Players press the strings down on this board, which is glued along the face of a guitar's neck. Datum: the nut's face, on the centreline; x toward the body.

- Neck face: flat, 48 mm wide at x 0 and 68 at x 486, ending at x 487, with a truss rod channel that the board must close.
- Neck depth below the board at fret 12: 15 mm; both together at most 24.
- 24 frets, number n at 648 × (1 − 2^(−n/12)). The wire is bent to a 400 mm radius; its tang is 1.6 deep, 0.95 over the barbs, and made for a 0.6 mm saw cut.
- A pickup stands at x 495.2.
- Position marks at frets 3, 5, 7, 9, 12, 15, 17, 19, 21 and 24: pearl dots of 6 mm (to fret 12) and 4 mm, and 2 mm dots in the bass edge, all 1.5 thick.
- Sweat and years of rubbing by steel strings.
- 2,000 a year.

Rosewood is hard enough for the strings' rubbing, holds the fret barbs, and needs only oil.

The board is 6 mm thick in the middle, which makes 21 mm with the neck at fret 12. Its face has the wire's 400 mm radius, so it thins to about 4.5 mm at the edges of the wide end. It is 494.5 mm long: 8.5 mm of wood stands behind the last fret, and 0.7 mm stays free before the pickup. The last 7.5 mm overhang the neck's end.

The slots are sawn 0.6 mm wide, so the barbs bite about 0.17 mm into each wall. They are 2 mm deep, 0.4 more than the tang, and their floor follows the curve. A straight floor at the same level would leave the tang too little depth at the edges.

The outline and curve are routed, the slots cut with a slitting saw, and the 24 dot holes drilled 1.5 mm deep in a jig.

CAD program (FreeCAD, mm):

```python
"""Fretboard.

x runs from the guitar's tail to its headstock, with the nut's face at x = 782: the brief's x is 782 - x. y is to the bass side, and the neck's face is at z = 45.
"""

from math import sqrt
import FreeCAD as App
import Part
from FreeCAD import Vector

SCALE, NUT_X = 648, 782
NUT_W, FRET_24_W = 48, 68
GLUE_Z, BOARD_T, BOARD_R = 45, 6, 400  # the neck's face, the fretboard's thickness and radius
BOARD_END = 287.5
FRET_X = [NUT_X - SCALE * (1 - 2 ** (-n / 12)) for n in range(25)]
SLOT_W, SLOT_H = 0.6, 2  # the saw cut that fret wire is made for
LARGE_DOT = 6
SMALL_DOT = 4
SIDE_DOT = 2
DOT_T = 1.5
LARGE_DOTS = [(3, 20), (5, 20.5), (7, 21), (9, 21.5), (12, 22.5), (12, -22.5)]  # fret, y
SMALL_DOTS = [(15, -23), (17, -23.5), (19, -24), (21, -24), (24, -24), (24, -14)]
SIDE_DOTS = [(n, 0) for n in (3, 5, 7, 9, 15, 17, 19, 21)] + [(n, dx) for n in (12, 24) for dx in (-2.4, 2.4)]


def half_width(x):
    return (NUT_W + (FRET_24_W - NUT_W) * (NUT_X - x) / (NUT_X - FRET_X[24])) / 2


def board_z(y):
    return GLUE_Z + BOARD_T - BOARD_R + sqrt(BOARD_R**2 - y**2)


def on_board(fret, y):
    return Vector((FRET_X[fret] + FRET_X[fret - 1]) / 2, y, board_z(y)), Vector(0, 0, 1)


def on_board_edge(fret, dx):
    x = (FRET_X[fret] + FRET_X[fret - 1]) / 2 + dx
    origin = Vector(x, half_width(x), (GLUE_Z + board_z(half_width(x))) / 2)
    normal = Vector(half_width(0) - half_width(1), 1, 0)
    normal.normalize()
    return origin, normal


DOT_SEATS = {
    LARGE_DOT: [on_board(*d) for d in LARGE_DOTS],
    SMALL_DOT: [on_board(*d) for d in SMALL_DOTS],
    SIDE_DOT: [on_board_edge(*d) for d in SIDE_DOTS],
}


def neck_blank(start, radius, height):
    """The taper from start to the nut, with round corners at the body's end."""
    points = [
        Vector(x, s * half_width(x), GLUE_Z) for x, s in ((start, 1), (start, -1), (NUT_X, -1), (NUT_X, 1))
    ]
    blank = Part.Face(Part.makePolygon(points + points[:1])).extrude(Vector(0, 0, height))
    corners = [e for e in blank.Edges if e.BoundBox.XMax < start + 1 and e.BoundBox.ZLength > height / 2]
    return blank.makeFillet(radius, corners)


def board_curve(over=0):
    """The cylinder of the fretboard's face, or of a face so much over it."""
    cylinder = Part.makeCylinder(BOARD_R + over, 2 * NUT_X)
    # turned so that the seam is at the bottom, clear of the board
    cylinder.Placement = App.Placement(
        Vector(-NUT_X / 2, 0, GLUE_Z + BOARD_T - BOARD_R), App.Rotation(Vector(0, 1, 0), 90)
    )
    return cylinder


slots = Part.makeCompound(
    [
        Part.makeBox(SLOT_W, 2 * FRET_24_W, 2 * BOARD_T, Vector(x - SLOT_W / 2, -FRET_24_W, GLUE_Z))
        for x in FRET_X[1:]
    ]
).cut(board_curve(-SLOT_H))
fretboard = neck_blank(BOARD_END, 2, 2 * BOARD_T).common(board_curve()).cut(slots)
for d, seats in DOT_SEATS.items():
    for origin, normal in seats:
        fretboard = fretboard.cut(Part.makeCylinder(d / 2, 2 * DOT_T, origin - normal * DOT_T, normal))

result = fretboard
Part.show(result)
```
